It carries a waterjet's height slide and tilts with it for bevel cuts. Datum: the clamp's face, x = 0, on the tilt axis. The clamp is 30 mm thick with a slit 16 mm bore along x. A 6 mm stop pin must project into its arc slot, 15 mm from the axis and 22.5° below horizontal on the gland's side. The slide's post stands upright at x 15.5, in a bonded bush of 22.5 mm that needs a seat from z -30 to 12. A rack pinion lies crosswise at x 29.2, z 1: teeth 14.1 mm across and 10 wide, 8 mm journals, a 10 × 5 mm bush at its blind end, and an M16×1 gland seated 20 mm from the post's axis. From the gland's side come an M6 lock bolt at z -22 and a 6 mm oiler at z -11. An M4 screw along the tilt axis holds the post's guide key. The jet pushes up with 54 N, 75 mm beyond the clamp. Wet; 300 a year.

Tilt axis, post and pinion must keep their places to each other, so I make them one block, milled from 6061 and anodised with its fits masked. Outline and pinion pocket are cut in one set-up.

The spigot is part of the block, 15.96 mm across and 30 mm long. The jet bends it with 54 N × 75 mm = 4 N m, which is about 10 MPa at its root, so aluminium is ample. The guide key's screw runs through its middle: 4.5 mm clear for most of the way, then tapped M4.

The block is as high as the bush's seat, with 2.2 mm of wall left beside the bush on the side away from the gland. Round the pinion it becomes a boss of 22 mm, which leaves 3 mm outside the M16 thread. Behind the pinion's short blind journal the boss is cut away at a slope. The inside corner has a 6.5 mm radius for a 12 mm cutter.

CAD program (CadQuery, mm):

```python
"""Tool holder. The clamp's face is at x = 158, the tilt axis at y = 100, z = 117; Z is up and the gland's side is +Y."""

from math import cos, radians, sin, tan
import cadquery as cq

COARSE = 0.8
SHIFT = 0.3
BAR_X = 143
BAR_Z = 117
POST_X = 173.5
POST_Y = 100
POST_CREST = 8.3
HEIGHT_LOCK_Z = 95
FEED_BOSS_D, FEED_MOUTH = 22, 20
FEED_TEETH, FEED_FACE, FEED_SHAFT_D, FEED_JOURNAL = 15, 10, 8, 10
FEED_THREAD, FEED_TAP, FEED_ROOM_D, FEED_ROOM = (16, 1), 11, 15, FEED_FACE / 2 + 0.1
FEED_R = COARSE * FEED_TEETH / 2
FEED_REACH = FEED_R + COARSE * (SHIFT - 1)  # from a rack's crest to its pinion's axis
HEIGHT_PINION_X, HEIGHT_PINION_Z = POST_X + POST_CREST + FEED_REACH, 118
OILER_D = 3
HOLDER_HALF = 15
SPIGOT_D = 16
SPIGOT_LEAD = 0.5
SPIGOT_END = BAR_X - HOLDER_HALF - 0.1
TOOL_FACE, TOOL_HALF = BAR_X + HOLDER_HALF + 0.05, 13.5
TOOL_FOOT, TOOL_TOP = 87, HEIGHT_PINION_Z + FEED_BOSS_D / 2
TOOL_NOSE_X, TOOL_SLOPE_Y, TOOL_SLOPE = HEIGHT_PINION_X + FEED_BOSS_D / 2, 96, 30  # the pinion's boss falls away over its short journal
BUSH_D = 22.5
OIL_Z = 106
BALL_OILER_D = 6
BALL_OILER_L = 6
PINION_BUSH_D, PINION_BUSH_L = 10, 5
BEVEL_RANGE = (0, 45)
STOP_R = 15
STOP_START = -BEVEL_RANGE[1] / 2
STOP_PIN_L = 12
STOP_PIN_OUT = 4
STOP_PIN_HOLE = 5.98
STOP_AT = (POST_Y + STOP_R * cos(radians(STOP_START)), BAR_Z + STOP_R * sin(radians(STOP_START)))
CLEAR = {2.5: 2.9, 3: 3.4, 4: 4.5, 5: 5.5, 6: 6.6, 8: 9}
SLIP = 0.04
MILLED_R = 6.5  # inside corners, for a cutter of 12


def rod(d, start, end):
    """A round boss from one point to another."""
    way = cq.Vector(*end) - cq.Vector(*start)
    return cq.Workplane(cq.Plane(origin=start, normal=way)).circle(d / 2).extrude(way.Length)


def pinion_pocket(x, y, z):
    """Journal, room and threaded mouth for a feed pinion."""
    mouth = (x, y + FEED_MOUTH, z)
    return (
        rod(FEED_SHAFT_D, mouth, (x, y - FEED_JOURNAL, z))
        .union(rod(FEED_ROOM_D, mouth, (x, y - FEED_ROOM, z)))
        .union(rod(FEED_THREAD[0], mouth, (x, y + FEED_MOUTH - FEED_TAP, z)))
    )


boss_foot = HEIGHT_PINION_Z - FEED_BOSS_D / 2
part = (
    cq.Workplane("XZ", origin=(0, POST_Y + FEED_MOUTH, 0))
    .moveTo(TOOL_FACE, TOOL_FOOT)
    .lineTo(HEIGHT_PINION_X, TOOL_FOOT)
    .lineTo(HEIGHT_PINION_X, boss_foot)
    .threePointArc((TOOL_NOSE_X, HEIGHT_PINION_Z), (HEIGHT_PINION_X, TOOL_TOP))
    .lineTo(TOOL_FACE, TOOL_TOP)
    .close()
    .extrude(FEED_MOUTH + TOOL_HALF)
    .edges(cq.selectors.NearestToPointSelector((HEIGHT_PINION_X, POST_Y + (FEED_MOUTH - TOOL_HALF) / 2, boss_foot)))
    .fillet(MILLED_R)
)

# Slope across the blind end of the pinion's boss
run = 20
rise = run * tan(radians(TOOL_SLOPE))
slope = (
    cq.Workplane("XY", origin=(TOOL_NOSE_X, TOOL_SLOPE_Y, TOOL_FOOT))
    .polyline([(-rise, -run), (rise, -run), (rise, run)])
    .close()
    .extrude(TOOL_TOP - TOOL_FOOT)
)
part = part.cut(slope)

# Spigot, the bushes' seats, pinion's pocket, guide screw, wing bolt, stop pin and oiler
part = part.union(rod(SPIGOT_D - SLIP, (TOOL_FACE, POST_Y, BAR_Z), (SPIGOT_END, POST_Y, BAR_Z)))
part = part.faces("<X").edges().chamfer(SPIGOT_LEAD)

pinion_seat = POST_Y - FEED_ROOM
mouth_y = POST_Y + FEED_MOUTH
stop_depth = STOP_PIN_L - STOP_PIN_OUT + 0.5
result = (
    part.cut(rod(BUSH_D, (POST_X, POST_Y, TOOL_FOOT), (POST_X, POST_Y, TOOL_TOP)))
    .cut(pinion_pocket(HEIGHT_PINION_X, POST_Y, HEIGHT_PINION_Z))
    .cut(
        rod(
            PINION_BUSH_D,
            (HEIGHT_PINION_X, pinion_seat, HEIGHT_PINION_Z),
            (HEIGHT_PINION_X, pinion_seat - PINION_BUSH_L - 0.5, HEIGHT_PINION_Z),
        )
    )
    .cut(rod(4, (SPIGOT_END, POST_Y, BAR_Z), (POST_X, POST_Y, BAR_Z)))
    .cut(rod(CLEAR[4], (SPIGOT_END, POST_Y, BAR_Z), (TOOL_FACE - 4, POST_Y, BAR_Z)))
    .cut(rod(6, (POST_X, POST_Y, HEIGHT_LOCK_Z), (POST_X, mouth_y, HEIGHT_LOCK_Z)))
    .cut(rod(STOP_PIN_HOLE, (TOOL_FACE, *STOP_AT), (TOOL_FACE + stop_depth, *STOP_AT)))
    .cut(rod(OILER_D, (POST_X, mouth_y, OIL_Z), (POST_X, POST_Y, OIL_Z)))
    .cut(rod(BALL_OILER_D, (POST_X, mouth_y, OIL_Z), (POST_X, mouth_y - BALL_OILER_L - 0.5, OIL_Z)))
)
```
